When a spraying drone is folded for the road, each of its four side arms needs a holder on the body that grips it by hand pressure alone and lets go with a firm pull; 30 N or more should be needed to free it. The arm is a carbon tube, 40 mm across, which swings in square to the body's side wall and comes to rest parallel to it, with its axis 64 mm out. The wall offers four M4 inserts: two rows, 44 and 77 mm to one side of the tube's axis, each with 25 mm between inserts along the tube. Expect mud, sun, vibration and daily use. 12,000 a year.

The tube sits 64 mm out and the screws well to one side, so the holder is a bracket with a springy C at its end. I mould it in PA6-GF30 as one piece, with no separate spring or catch.

The C has a 20.15 mm inside radius, 4 mm walls and 16 mm of width. Its throat is about 36 mm, so the 40 mm tube must spread the jaws by nearly 4 mm; I expect about 45 N to free it, to be tested. Flared lips guide the tube in.

A strut joins the C to a 3.6 mm base with four 4.5 mm holes. The strut is cored from both sides to a 3 mm web with a 3 mm rim, which keeps it stiff without a thick lump. The mould parts through the middle, and one slide forms the back and the screw holes.

CAD program (FreeCAD, mm):

```python
"""Arm clip."""

import math

import FreeCAD as App
import Part
from FreeCAD import Vector

DRAFT = 0.6
TAPER = math.tan(math.radians(DRAFT))
M4_HOLE = 4.5
TUBE_D = 40
CLIP_REACH, CLIP_W, CLIP_WALL, CLIP_RIM, CLIP_MOUTH, CLIP_BASE, CLIP_HALF = 64, 16, 4, 3, 65, 3.6, 17.5  # the jaws hold about 45 N
CLIP_SCREWS = [(y, z) for y in (-77, -44) for z in (-12.5, 12.5)]
UP = Vector(0, 0, 1)


def tan(degrees):
    return math.tan(math.radians(degrees))


def sin(degrees):
    return math.sin(math.radians(degrees))


def cos(degrees):
    return math.cos(math.radians(degrees))


def outward_of(a, b):
    return Vector(b[1] - a[1], a[0] - b[0], 0).normalize()


def grown(points, by):
    """An anticlockwise outline moved outward, with mitred corners."""
    out = []
    for before, point, after in zip([points[-1], *points[:-1]], points, [*points[1:], points[0]]):
        a, b = outward_of(before, point), outward_of(point, after)
        shift = (a + b) * (by / (1 + a.dot(b)))
        out.append((point[0] + shift.x, point[1] + shift.y))
    return out


def frustum(bottom, z0, top, z1):
    """A solid with flat sides between two anticlockwise outlines."""
    near = [Vector(x, y, z0) for x, y in bottom]
    far = [Vector(x, y, z1) for x, y in top]
    sides = [[near[i - 1], near[i], far[i], far[i - 1]] for i in range(len(near))]
    faces = [Part.Face(Part.makePolygon([*corners, corners[0]])) for corners in (near[::-1], far, *sides)]
    return Part.Solid(Part.Shell(faces))


def prism(points, z0, z1, draft=0.0):
    """An anticlockwise outline at z0, narrowing by draft on its way to z1."""
    return frustum(points, z0, grown(points, -(z1 - z0) * tan(draft)), z1)


def slot(length, radius, z):
    """A slot outline along x, with its first centre on the z axis."""
    return Part.Wire([
        Part.LineSegment(Vector(0, -radius, z), Vector(length, -radius, z)).toShape(),
        Part.Arc(Vector(length, -radius, z), Vector(length + radius, 0, z), Vector(length, radius, z)).toShape(),
        Part.LineSegment(Vector(length, radius, z), Vector(0, radius, z)).toShape(),
        Part.Arc(Vector(0, radius, z), Vector(-radius, 0, z), Vector(0, -radius, z)).toShape(),
    ])


r, heel, toe = TUBE_D / 2 + 0.15, CLIP_SCREWS[0][0] - 7, CLIP_SCREWS[-1][0] + 7
strut = [(-CLIP_REACH + 1, -66), (-18.5, -5.5), (-19.5, 8), (-CLIP_REACH + 1, toe - 1)]

# each side is drafted from the parting in the middle
height = CLIP_W / 2
jaws = Part.makeCone(r + CLIP_WALL, r + CLIP_WALL - height * TAPER, height)
mouth = prism([(0, 0), (40, -40 * tan(CLIP_MOUTH - 1)), (40, 40 * tan(CLIP_MOUTH - 1))], 0, CLIP_W, -DRAFT)

# lead-in lips
lip_r = (CLIP_WALL - 0.1) / 2
lip = Part.makeLoft([slot(6, lip_r, 0), slot(6, lip_r - height * TAPER, height)], True, True)
lips = []
for side in (1, -1):
    position = Vector((r + CLIP_WALL / 2) * cos(CLIP_MOUTH), side * (r + CLIP_WALL / 2) * sin(CLIP_MOUTH), 0)
    lips.append(lip.transformed(App.Placement(position, App.Rotation(UP, side * 30)).toMatrix()))

half = jaws.cut(mouth).fuse([*lips, prism(strut, 0, height, DRAFT)]).removeSplitter()
half = half.cut(Part.makeCone(r, r + CLIP_W * TAPER, CLIP_W))
half = half.cut(prism(grown(strut, -CLIP_RIM), CLIP_RIM / 2, CLIP_W, -2).cut(jaws))

back, front, inset = -CLIP_REACH, -CLIP_REACH + CLIP_BASE, CLIP_HALF * TAPER
base = frustum(
    [(back, heel), (front, heel), (front, toe), (back, toe)], 0,
    [(back, heel + inset), (front - inset, heel + inset), (front - inset, toe - inset), (back, toe - inset)], CLIP_HALF,
)
half = half.fuse(base).removeSplitter()

clip = half.fuse(half.mirror(Vector(0, 0, 0), UP)).removeSplitter()
for y, z in CLIP_SCREWS:
    clip = clip.cut(Part.makeCylinder(M4_HOLE / 2, CLIP_BASE, Vector(-CLIP_REACH, y, z), Vector(1, 0, 0)))

result = clip
Part.show(result)
```
